- Hinge for a hand-operated side latch that joins the two halves of a pool robot.
- Datum: the middle of the latch, along the hinge line.
- Two fixed plastic lugs, about 3.5 mm thick, are centred at ±32.7 mm. Their holes are 2.98 mm.
- The latch turns between them on two ears, each 5.6 mm long, whose outer ends lie at ±30.6 mm. Their bore is 3.3 mm.
- The latch swings through 182° by hand, at each emptying.
- Worst load: 45 N across the hinge, shared by both ends, when the robot is hauled out full of water.
- It is put in last, from one end, and must stay put.
- Always wet with chlorinated water, or drying in the sun.
- 600,000 a year.

Each end carries 22.5 N, and from the middle of a lug to the middle of an ear is 4.9 mm. That bends the pin with 110 N mm. At 3 mm diameter the stress is 110 / 2.65 = 42 MPa, far below what 316 stands, and 316 is the grade for chlorinated water.

At this number the pin is cold headed from wire in one blow, which wastes almost nothing. The 3.8 mm head, 1 mm high, stops against the first lug. The shank is 70 mm long: the lugs' outer faces are 69 mm apart, so the tip shows by 1 mm and the far lug is filled. The last 0.5 mm tapers by 0.3 mm on the radius to find the second hole.

The plain shank is only 0.02 mm tight, too little to keep the pin from backing out, so a short knurl is rolled under the head afterwards to grip the first lug. It is 3.2 mm across, which makes it 0.22 mm tight in the 2.98 mm hole, and 3 mm long from the head, so that it ends inside the 3.5 mm lug.

The model, in build123d:

```python
"""Latch pin, along z. z = 0 is the head's bearing face, 34.5 mm from the middle of the latch."""

from build123d import *

LATCH_PIN_D, LATCH_PIN_L = 3, 70
KNURL_D, KNURL_L, KNURL_RIDGES = 3.2, 3, 20  # it grips the first lug, and ends inside it


def turned(profile):
    """A solid of revolution about z, from (r, z)."""
    return Solid.revolve(Face(Wire.make_polygon([(r, 0, z) for r, z in profile])), 360, Axis.Z)


def headed_profile(d, length, head_d, head_h):
    """A pin's half section: the shank up z from the head's bearing face."""
    return [(0, -head_h), (head_d / 2 - 0.5, -head_h), (head_d / 2, 0.5 - head_h), (head_d / 2, 0), (d / 2, 0), (d / 2, length - 0.5), (d / 2 - 0.3, length), (0, length)]


def knurl(d, over, length, ridges):
    """Straight ridges on a pin's shank, so far over all, from inside the head to so far along the shank."""
    radii = (over / 2, d - over / 2)
    points = [Vector(radii[k % 2], 0, -0.5).rotate(Axis.Z, 180 * k / ridges) for k in range(2 * ridges)]
    return Solid.extrude(Face(Wire.make_polygon(points)), Vector(0, 0, length + 0.5))


LATCH_PIN_PROFILE = headed_profile(LATCH_PIN_D, LATCH_PIN_L, 3.8, 1)

with BuildPart() as pin:
    add(turned(LATCH_PIN_PROFILE))
    add(knurl(LATCH_PIN_D, KNURL_D, KNURL_L, KNURL_RIDGES))

result = pin.part
```
